- One side wall of a robot's torso frame; the same piece, turned about, serves the other side.
- Datum: the robot's axis (x outward, y back) and the hip plate's top, z = 0.
- Outer face at x = 100.
- Below: a leg column with M6 threads at x 61 and 89, y ±30, and a 24 mm cable hole at x 75.
- Above: the neck plate, underside at z 335, with M4 screws at x 88, y ±45. On one side a motor 42 mm square hangs 48 mm down from it, centred at x 63.
- Front and back panels, 192 mm wide, lie on it at y ±60, with M4 screws at x 88, z 20, 165 and 315, and must come off.
- Arm block outside: M5 screws at (y, z) = (4, 320) and (−4, 294), 4 mm dowels at (−5.5, 320) and (5.5, 294).
- Inside: boards with M3 screws at y ±45, z 140 and 260, and at y ±30, z 200.
- The lead of the shoulder's light passes the wall at z 307, 17 mm ahead of the axis on either side of the robot, in a grommet for a 13 mm hole.
- Arm load: 150 N down, 235 mm ahead of the axis.
- 200 a year.

One folded sheet can be wall, foot and flanges at once. I take 2 mm 5052-H32, which bends to a 2 mm inside radius without cracking.

The arm decides the thickness. 150 N × 235 mm = 35 N m turns the block about its middle. If the dowels, 28 mm apart, took it all, each would press with 1,250 N on 4 × 2 mm, or 156 MPa. The sheet yields near 190 MPa, and the screws' friction helps. The dowel holes are reamed after bending, so that the arm sits true.

The foot runs 52 mm inward to take all four column screws. Flanges of 20 mm at front and back carry the panels on clinched M4 nuts, as 2 mm is too thin for lasting threads. The top flange is cut down to two 18 mm tabs, because a full one would reach x = 80 and the motor comes out to 84. The wall also has a 60 × 80 mm window and two 13 mm holes.

CAD program (CadQuery, mm):

```python
"""Side plate. The left one; the right one is the same, turned about."""

import cadquery as cq

SIDES = (1, -1)


def pair(x, *rest):
    return [(x, *rest), (-x, *rest)]


def corners(x, y, centre=(0, 0)):
    return [(centre[0] + i * x, centre[1] + j * y) for j in SIDES for i in SIDES]


CLEAR = {2.5: 2.9, 2.9: 3.2, 3: 3.4, 3.5: 3.9, 4: 4.5, 5: 5.5, 6: 6.6, 8: 8.4}  # clearance holes
CLINCH_HOLE = {3: 4.2, 4: 5.4, 5: 6.4}
SHEET = 2
WIRE_HOLE = 13
COLUMN_X = 75
FLANGE_HOLES = corners(14, 30)
CABLE_HOLE = 24
GROMMET_ROOM = CABLE_HOLE + 1
FRAME_X, FRAME_Y, FRAME_H, FRAME_EDGE, FRAME_LIP, FRAME_FOOT = 100, 60, 335, 8, 20, 52
PANEL_SCREWS = [(88, z) for z in (20, 165, 315)]
NECK_SCREWS, FRAME_TAB = corners(88, 45), 18
SHOULDER_Z = 307
SHOULDER_HOLES, SHOULDER_DOWELS = [(4, 13), (-4, -13)], [(-5.5, 13), (5.5, -13)]  # in the block's root: y, and height from its middle
DOWEL_SLIP = 4.05
NECK_BOARD_Z = 200
NECK_BOARD_HOLES = corners(45, 60)
AMPLIFIER_Z = 200
AMPLIFIER_HOLES = pair(30, 0)


def round_bends(sheet, axis):
    """Round the two bends along that axis; the inner radius is the sheet's thickness."""
    sheet = sheet.edges(f"|{axis}").edges(">>X[-2]").fillet(SHEET)
    return sheet.edges(f"|{axis}").edges(">X").fillet(2 * SHEET)


def shifted(points, dx=0.0, dy=0.0):
    return [(x + dx, y + dy) for x, y in points]


AMPLIFIER_SCREWS, NECK_BOARD_SCREWS = shifted(AMPLIFIER_HOLES, dy=AMPLIFIER_Z), shifted(NECK_BOARD_HOLES, dy=NECK_BOARD_Z)
SHOULDER_SCREWS = shifted(SHOULDER_HOLES, dy=SHOULDER_Z)
SHOULDER_PINS = shifted(SHOULDER_DOWELS, dy=SHOULDER_Z)
SHOULDER_HOLE_Y = 17

foot, lip, inside = FRAME_X - FRAME_FOOT, FRAME_X - FRAME_LIP, FRAME_X - SHEET

# web with foot and top flange
upright = round_bends(
    cq.Workplane("XZ", origin=(0, FRAME_Y - 3 * SHEET, 0))
    .polyline([
        (foot, 0), (FRAME_X, 0), (FRAME_X, FRAME_H), (lip, FRAME_H),
        (lip, FRAME_H - SHEET), (inside, FRAME_H - SHEET), (inside, SHEET), (foot, SHEET),
    ])
    .close()
    .extrude(2 * (FRAME_Y - 3 * SHEET)),
    "Y",
)

# web with front and back flanges
channel = round_bends(
    cq.Workplane("XY", origin=(0, 0, FRAME_EDGE))
    .polyline([
        (lip, -FRAME_Y), (FRAME_X, -FRAME_Y), (FRAME_X, FRAME_Y), (lip, FRAME_Y),
        (lip, FRAME_Y - SHEET), (inside, FRAME_Y - SHEET), (inside, SHEET - FRAME_Y), (lip, SHEET - FRAME_Y),
    ])
    .close()
    .extrude(FRAME_H - 2 * FRAME_EDGE),
    "Z",
)

# gap between the two tabs at the top
gap = cq.Workplane("XY", origin=((lip + FRAME_X) / 2, 0, FRAME_H - FRAME_EDGE)).box(
    FRAME_LIP, 2 * NECK_SCREWS[0][1] - FRAME_TAB, FRAME_EDGE, centered=(True, True, False)
)

# opening in the web
window = (
    cq.Workplane("YZ", origin=(inside, 0, 85))
    .rect(60, 80)
    .extrude(SHEET)
    .edges("|X")
    .fillet(15)
)

result = (
    upright.union(channel)
    .cut(gap)
    .cut(window)
    # foot
    .copyWorkplane(cq.Workplane("XY"))
    .pushPoints(shifted(FLANGE_HOLES, COLUMN_X))
    .circle(CLEAR[6] / 2)
    .pushPoints([(COLUMN_X, 0)])
    .circle(GROMMET_ROOM / 2)
    .cutBlind(SHEET)
    # top tabs
    .copyWorkplane(cq.Workplane("XY", origin=(0, 0, FRAME_H - SHEET)))
    .pushPoints(NECK_SCREWS[::2])
    .circle(CLINCH_HOLE[4] / 2)
    .cutBlind(SHEET)
    # front and back flanges
    .copyWorkplane(cq.Workplane("XZ", origin=(0, FRAME_Y, 0)))
    .pushPoints(PANEL_SCREWS)
    .circle(CLINCH_HOLE[4] / 2)
    .cutBlind(2 * FRAME_Y)
    # web
    .copyWorkplane(cq.Workplane("YZ", origin=(inside, 0, 0)))
    .pushPoints(SHOULDER_SCREWS)
    .circle(CLINCH_HOLE[5] / 2)
    .pushPoints(SHOULDER_PINS)
    .circle(DOWEL_SLIP / 2)
    .pushPoints(NECK_BOARD_SCREWS + AMPLIFIER_SCREWS)
    .circle(CLINCH_HOLE[3] / 2)
    .pushPoints(pair(SHOULDER_HOLE_Y, SHOULDER_Z))
    .circle(WIRE_HOLE / 2)
    .cutBlind(SHEET)
)
```
